Each finger of a prosthetic hand is pulled shut by a lead screw. This part rides on the screw and pulls the finger's link. Each of the four fingers has one, so 400 are needed a year.
- Datum: the screw's axis. The screw is stainless, M4 x 0.7.
- The link is 1.5 mm thick with an end radius of 2.1 mm and a 2.04 mm eye. It is pinned 5.3 mm in front of the axis and leans up to 6 degrees toward the screw as the finger shuts, or 11 degrees when a push folds a half-shut finger.
- The part slides 11.25 mm along a channel in a hard-anodised aluminium housing. The channel is 6.3 mm wide and open in front; its floor lies 3.55 mm behind the axis. Along the floor it widens to 9.2 mm over a height of 1.6 mm. At the motor's end its corners have a radius of 1.6 mm, and of 3 mm in the wide floor.
- Room along the screw, from the link's pin: 3.4 mm toward the finger, 6.1 mm toward the motor. With the finger open, the screw ends 0.8 mm short of the pin, and the channel's side walls 3.2 mm short of it.
- Pull of the link: 205 N when gripping, 1,410 N at rest with a heavy bag.
- The screw must not be bent. Grease is allowed.

The link pulls 5.3 mm beside the screw, so 1,410 N try to tilt the nut with 7.5 N m. The screw must not take that. Two wings at the nut's back, 9 mm across and 1.5 mm thick, run in the channel's wide floor and hold the nut square.

Phosphor bronze slides well on both stainless steel and hard anodising. The block is milled, because wings, slit and flat sides leave little to turn.

It is 8 mm long, which gives eleven threads and fits the room with 0.5 mm to spare at the motor's end and 1 mm at the finger's. With the finger open, only 4.8 mm of it are on the screw, about six threads, and only 2.4 mm of the wings are held by the channel. From 45 degrees of bend on, both are held over their full length. The body is 6.2 mm wide, 0.05 mm clear on each side.

A 1.6 mm slit takes the link. It stops 0.6 mm short of the thread, so every turn stays whole. A reamed 2 mm hole crosses it for a pressed pin 6 mm long, which bears on 2 x 4.4 mm of bronze: 160 MPa with the bag. Whether the wings bear that load too is to be tested.

The slit's depth comes from a push that folds a half-shut finger. The link then leans 11 degrees, and at the nut's finger end, 2.4 mm from the pin, its edge lies 2.1 / cos 11° + 2.4 x tan 11° = 2.6 mm behind the pin's centre. The slit's floor lies 2.7 mm behind it, 0.1 mm clear. With a floor at 2.35 mm, the link would run 0.25 mm into the bronze.

CAD program (OpenSCAD, mm):

```openscad
// Drive nut. The screw's axis runs along z at x = 0, y = -1.5; the link's pin lies at z = 0. The front is -y, and +z points toward the finger.

$fn = 96;
eps = 0.01;

PIN_D = 2;
ROD_SLOT = 1.6;
LINK_HALF = 2.1;
SCREW_Y = -1.5;
SCREW_D = 4;
NUT_HALF = 3.1;
NUT_BACK = 2;
NUT_PIN_Y = -6.8;
NUT_TOP = 2.4;
NUT_LENGTH = 8;
WING_HALF = 4.5;
WING_T = 1.5;
LEAD_IN = 0.3;

NUT_FRONT = NUT_PIN_Y - 2.2;
NUT_SLIT = NUT_PIN_Y + LINK_HALF + 0.6;  // the slit clears the link when it leans 11 degrees

low = NUT_TOP - NUT_LENGTH;
wing = [[WING_HALF - 0.6, low, 1], [WING_HALF, low + 1.15, 2], [WING_HALF, NUT_TOP, 0.5]];

function xy(c) = [c[0], c[1]];
function unit(v) = v / norm(v);

// The arc that rounds corner p, between its neighbours a and b, counter-clockwise.
function corner_arc(a, p, b, r, steps = 24) =
    let (
        u = unit(a - p),
        v = unit(b - p),
        centre = p + (u + v) * r / abs(cross(u, v)),
        start = atan2(u[0], -u[1]),
        turn = atan2(-cross(u, v), -(u * v))
    )
    [for (i = [0 : steps]) let (t = start + turn * i / steps) centre + r * [cos(t), sin(t)]];

// The face inside convex, counter-clockwise corners [x, y, radius].
module outline(corners) {
    n = len(corners);
    polygon([
        for (k = [0 : n - 1])
            each corner_arc(xy(corners[(k + n - 1) % n]), xy(corners[k]),
                            xy(corners[(k + 1) % n]), corners[k][2])
    ]);
}

// Extrudes an (x, z) sketch along y.
module slab_y(start, end) {
    translate([0, end, 0])
        rotate([90, 0, 0])
            linear_extrude(height = end - start)
                children();
}

module pin_bore() {
    translate([-NUT_HALF, NUT_PIN_Y, 0])
        rotate([0, 90, 0]) {
            translate([0, 0, -eps])
                cylinder(h = 2 * NUT_HALF + 2 * eps, d = PIN_D);
            translate([0, 0, -eps])
                cylinder(h = LEAD_IN + eps, r1 = PIN_D / 2 + LEAD_IN + eps, r2 = PIN_D / 2);
        }
}

module screw_bore() {
    translate([0, SCREW_Y, low - eps])
        cylinder(h = NUT_LENGTH + 2 * eps, d = SCREW_D);
}

module nut() {
    difference() {
        union() {
            slab_y(NUT_FRONT, NUT_BACK)
                outline([
                    [-NUT_HALF, low, 1.5], [NUT_HALF, low, 1.5],
                    [NUT_HALF, NUT_TOP, 1.5], [-NUT_HALF, NUT_TOP, 1.5]
                ]);
            slab_y(NUT_BACK - WING_T, NUT_BACK)
                outline(concat(wing, [for (i = [2 : -1 : 0]) [-wing[i][0], wing[i][1], wing[i][2]]]));
        }
        translate([-ROD_SLOT / 2, NUT_FRONT - eps, -NUT_LENGTH])
            cube([ROD_SLOT, NUT_SLIT - NUT_FRONT + eps, 2 * NUT_LENGTH]);
        pin_bore();
        screw_bore();
    }
}

nut();
```
